A safety scanner stands at an open corner of a mobile robot and needs protection from bars or fork tips that stick out at its height. Measure y outward from the front face of its mounting bracket, and z from the ground.

- Scanner body: 50 x 50 mm in plan with 4 mm corners, y 0 to 50, up to z 213.
- Above z 213 the scanning head must see freely.
- The covers leave an opening 74 mm wide that ends at y 61, with 14 mm corners.
- The bracket has 3.4 mm holes 29 mm either side of the middle at z 207, for M3 x 10 screws from behind through 4 mm of sheet.
- The robot can push against an obstacle with 1,000 N before its wheels slip.
- The scanner faces out along the corner's diagonal, at 45 degrees to the robot's travel.
- The body itself must not be touched.
- 600 a year.

A U-shaped guard round the body, open toward the bracket, takes the push and leads the part of it that comes along the diagonal straight back through its two legs. It is laser-cut from 8 mm S355 steel and zinc-plated.

At z 203 to 211 it lies just under the scanning head and hides nothing. The inside is 52 mm wide and 50.5 mm deep, so 1 mm of air remains at each side of the body and 0.5 mm in front. Outside it measures 68 x 58 mm with 11 mm corners, which leaves 3 mm at the sides and at the front of the opening.

The front bar is 7.5 mm thick. Taken as simply supported, 1,000 N along the diagonal bends it to about 200 MPa, below the steel's yield of 355 MPa, and by less than 0.1 mm, so it does not reach the scanner. The 4 mm bracket behind is weaker: it can start to yield at about 700 N, and then bends back with scanner and guard together. M3 threads, 9 mm deep in the ends of the legs, take the screws from behind.

A bar straight ahead meets the guard at its rounded corner, and 707 of the 1,000 N then push it sideways. With one M3 screw a leg, the legs' ends count as hinged: each leg takes 354 N over 54 mm, which bends the corners to about 255 MPa. That is at the yield of 6061-T6, and a guard of that alloy with 7.5 mm legs would sway by 1.5 mm and could strike the scanner. In steel, with 8 mm legs, it stays below the yield and sways by 0.44 mm. If the screws slip in their 3.4 mm holes, that adds 0.2 mm, which is still within the 1 mm of air at each side.

The part in build123d (millimetres):

```python
"""Lidar fender: the guard round the scanner.

The legs end on the bracket at y = 0, and the guard reaches out toward -y.
z = 0 is its underside, 203 mm above the ground.
"""

from functools import cache
from build123d import *

LIDAR_W = 50
FENDER_W = 68
FENDER_T = 8
FENDER_BOLTS = 29
PITCH = {3: 0.5, 4: 0.7, 5: 0.8, 6: 1, 8: 1.25}
X, Y, Z = Vector(1, 0, 0), Vector(0, 1, 0), Vector(0, 0, 1)
CUT = Mode.SUBTRACT


def both(v):
    return -v, v


def put(at, z=Z, x=None):
    """The place at a point, with its own z, and x, along the given ways."""
    return Plane(at, x or (Y if abs(Vector(z).X) > 0.9 else X), z).location


def turned(*profile):
    """A solid of revolution about z through (diameter, z)."""
    with BuildPart() as p:
        with BuildSketch(Plane.XZ):
            Polygon(*[(d / 2, z) for d, z in profile], align=None)
        revolve(axis=Axis.Z)
    return p.part


def tapped(d, depth, places):
    """Blind threads, each with its core hole and drill point; a place's z points out of the work."""
    core, end = round(d - PITCH[d] + 0.01, 1), depth + 1.5 * PITCH[d]
    hole = turned((0, 0), (d, 0), (d, -depth), (core, -depth), (core, -end), (0, -end - 0.3 * core))
    add([place * hole for place in places], mode=CUT)


@cache
def make_lidar_fender():
    with BuildPart() as p:
        with BuildSketch() as s:
            Rectangle(FENDER_W, LIDAR_W + 8, align=(Align.CENTER, Align.MAX))
            fillet(s.vertices().group_by(Axis.Y)[0], 11)
            RectangleRounded(LIDAR_W + 2, 2 * LIDAR_W + 1, 4, mode=CUT)  # more air at the sides, where the guard sways
        extrude(amount=FENDER_T)
        tapped(3, 9, [put((x, 0, FENDER_T / 2), Y) for x in both(FENDER_BOLTS)])
    return p.part


result = make_lidar_fender()
```
